A replaceable fuse stands upright in a hinge. Your piece grips its lower end, carries 200 A into the hinge and lets the fuse swing and lift out. We make 1,200 a year.

The datum is the pivot axis where it crosses the fuse's centreline; z is up.

- Fuse end: 35 mm across, from z = −55 to +35. Crews change it with a spanner.
- Below, an exhaust silencer screws in with an M38 × 1.5 thread from z = −67 to −55.
- Hinge cheeks: inner faces at ±26 mm, 4.76 thick, pressing inward with 90 N each. Their open slots take 12 mm pivots.
- Open stop: a 12 mm sleeve parallel to the pivot axis, centred 47.4 mm behind it and 6.4 mm below. Your body meets it when the fuse's top has swung 45° forward; measured on the fuse, the sleeve is then centred 29 mm behind the centreline at z = −38.

The cheeks spring together when the piece is out, so it must spread them on entry. Hot gas passes through at a fault.

Pivots, contact faces, clamp lug and body point in different directions, which suits an investment casting. Brass CC754S conducts and machines well; silver plating serves the contact faces.

The body is 46 mm across, so it meets the stop sleeve exactly. That leaves 5.5 mm round the 35 mm bore and 4 mm outside the M38 thread.

Round bosses, 34 mm across, stand out to ±26 mm under the cheeks. A 2 mm bevel on their rims spreads the cheeks on entry and leaves contact faces 30 mm across. The 12 mm pivots are part of the casting and end flush with the cheeks' outsides.

To grip the fuse, the upper 23 mm is slit 1.5 mm wide, and one M6 bolt through a front lug closes it. Bore, thread, pivots, faces, slit and bolt hole are machined; the rest stays as cast.

CAD program (CadQuery, mm):

```python
"""Lower fitting."""

import cadquery as cq

PLATE = 4.76
CAST_BLEND = 0.8
FUSE_FERRULE_D = 35
FUSE_FERRULE_Z = (-55, 35)
FITTING_D, FITTING_Z, FITTING_HALF, FITTING_FACE_D, FITTING_LEAD, FUSE_TRUNNION_D = 46, (-67, 35), 26, 34, 2, 12
SILENCER_THREAD = 38
EAR = 16
CLAMP_SLIT = (1.5, 23)
LOWER_CLAMP = (-31, 24)
CLEARANCE = {4: 4.5, 6: 6.6, 8: 9, 10: 11, 12: 14, 16: 17.5}  # holes for bolts


def rod(d, plane, start, end, centre=(0, 0)):
    """A cylinder along the normal of a plane."""
    return cq.Workplane(plane).workplane(offset=start).center(*centre).circle(d / 2).extrude(end - start)


def clamp_ear(y, z):
    """The lug round a clamp bolt."""
    tip = y - EAR / 2
    return cq.Workplane("XY").box(EAR, -tip, EAR).edges("|X").fillet(1).translate((0, tip / 2, z))


def lower_fitting_casting():
    casting = rod(FITTING_D, "XY", *FITTING_Z).edges(">Z").fillet(1.5)

    # contact faces, bevelled to spread the hinge
    faces = rod(FITTING_FACE_D, "YZ", -FITTING_HALF, FITTING_HALF).edges("%CIRCLE").chamfer(FITTING_LEAD)
    casting = casting.union(faces).edges("not (%LINE or %CIRCLE)").fillet(CAST_BLEND)

    # the ear is blended where it meets the barrel
    z = LOWER_CLAMP[1]
    root = cq.selectors.BoxSelector(
        (-EAR / 2 - 0.5, -FITTING_D / 2 - 0.5, z - EAR / 2 - 0.5),
        (EAR / 2 + 0.5, -FITTING_D / 2 + 2, z + EAR / 2 + 0.5),
        boundingbox=True,
    )
    casting = casting.union(clamp_ear(*LOWER_CLAMP)).edges(root).fillet(CAST_BLEND)

    trunnions = rod(FUSE_TRUNNION_D, "YZ", -FITTING_HALF - PLATE, FITTING_HALF + PLATE)
    return casting.union(trunnions).cut(rod(FUSE_FERRULE_D, "XY", *FITTING_Z))


width, depth = CLAMP_SLIT
slit = cq.Workplane("XY").box(width, 2 * FITTING_D, depth).translate((0, 0, FITTING_Z[1] - depth / 2))

result = (
    lower_fitting_casting()
    .cut(rod(SILENCER_THREAD, "XY", FITTING_Z[0], FUSE_FERRULE_Z[0] + 4))  # M38 x 1.5
    .cut(rod(CLEARANCE[6], "YZ", -EAR, EAR, LOWER_CLAMP))
    .cut(slit)
)
```
